The moving finger of our vial gripper needs a slide that a small motor pulls back and a spring pushes shut.

Datum: pinion axis; x toward the vial; z up from the channel's floor. The brass pinion has 18 teeth of module 0.5, from z = 0.3 to 5.3. The plastic channel's walls stand at y = ±4.1 from x = 22 to 96; ribs above leave 3.2 mm of height, or 4.2 over the spring, and a cover closes the rest at z = 8. Near the axis, keep within y = ±8.7. The spring, 4 mm thick, runs from x = 44 to 62. A fixed block, x = 41 to 44 and 3.8 wide, backs it. It pushes with 1.5 N shut and 2 N open.

The finger is a 2.5 mm grooved steel pin at x = 102.1, y = 0; it touches the vial 18 to 25 mm below the floor. Opening takes 3 mm. Without a vial the slide must stop about 0.6 mm further on, which the motor's encoder reads as "empty". It runs dry; 3,000 a year.

Acetal slides dry on plastic and meshes quietly with a metal pinion, and moulding gives the eight rack teeth for nothing. The teeth are 0.16 mm thin for backlash.

The slide is a flat bar, 8 mm wide and 3 thick, with 0.1 mm a side in its channel. At the pinion it steps aside to y = -7.6 and passes on one side only; its body begins at x = 10, so 2 mm remain to the pinion's tips when it is fully open.

The spring lies in a window of the bar and pushes on its front end. The window's rear edge is at x = 40.4, so it meets the fixed block after 0.6 mm: that is the empty stop.

The vial's 1.5 N acts some 22 mm below the bar and tilts the pin. A boss therefore lengthens its press fit from 3 to 6.9 mm.

The model, in CadQuery:

```python
"""Jaw. A rack that slides in the channel and carries the moving finger. Here z = 0 lies 2 mm below the channel's floor."""

import math
import cadquery as cq


def steps(first, count, pitch):
    return [first + k * pitch for k in range(count)]


LEAN = 1
MOULD_GRIP = 0.08
PIN_D = 2.5
PIN_SEAT = PIN_D - MOULD_GRIP
ARM_L = 110
ARM_T = 10
FINGER_R = 7.9
MOVING_FINGER = (ARM_L - FINGER_R, 0)
GRIP_MODULE, GRIP_TEETH, JAW_Z, JAW_HALF, GRIP_SPRING = 0.5, 18, (2.1, 5.1), 4, (44, 62)
GRIP_BACKLASH = 0.08

m, line = GRIP_MODULE, -GRIP_MODULE * GRIP_TEETH / 2
slope, half = math.tan(math.radians(20)), math.pi * m / 4 - GRIP_BACKLASH
teeth = [
    (x + s * (half - slope * rise), line + rise)
    for x in steps(5 * math.pi * m, 8, -math.pi * m)
    for s, rise in ((1, -1.25 * m), (1, m), (-1, m), (-1, -1.25 * m))
]
profile = [
    (-5, line - 3.1),
    (16, line - 3.1),
    (19, -JAW_HALF),
    (MOVING_FINGER[0] - 4, -JAW_HALF),
    (MOVING_FINGER[0], -2),
    (MOVING_FINGER[0], 2),
    (MOVING_FINGER[0] - 4, JAW_HALF),
    (10, JAW_HALF),
    (10, line - 1.25 * m),
    *teeth,
    (-5, line - 1.25 * m),
]
spring_start, spring_end = GRIP_SPRING[0] - 3.6, GRIP_SPRING[1]

jaw = (
    cq.Workplane("XY", origin=(0, 0, JAW_Z[0]))
    .polyline(profile)
    .close()
    .extrude(JAW_Z[1] - JAW_Z[0])
    .moveTo(*MOVING_FINGER)
    .circle(5.8 / 2)
    .extrude(ARM_T - 1 - JAW_Z[0], taper=LEAN)
    .moveTo((spring_start + spring_end) / 2, 0)
    .rect(spring_end - spring_start, 4.2)
    .cutBlind(JAW_Z[1] - JAW_Z[0])
    .moveTo(*MOVING_FINGER)
    .circle(PIN_SEAT / 2)
    .cutBlind(ARM_T - JAW_Z[0])
)

result = jaw
```
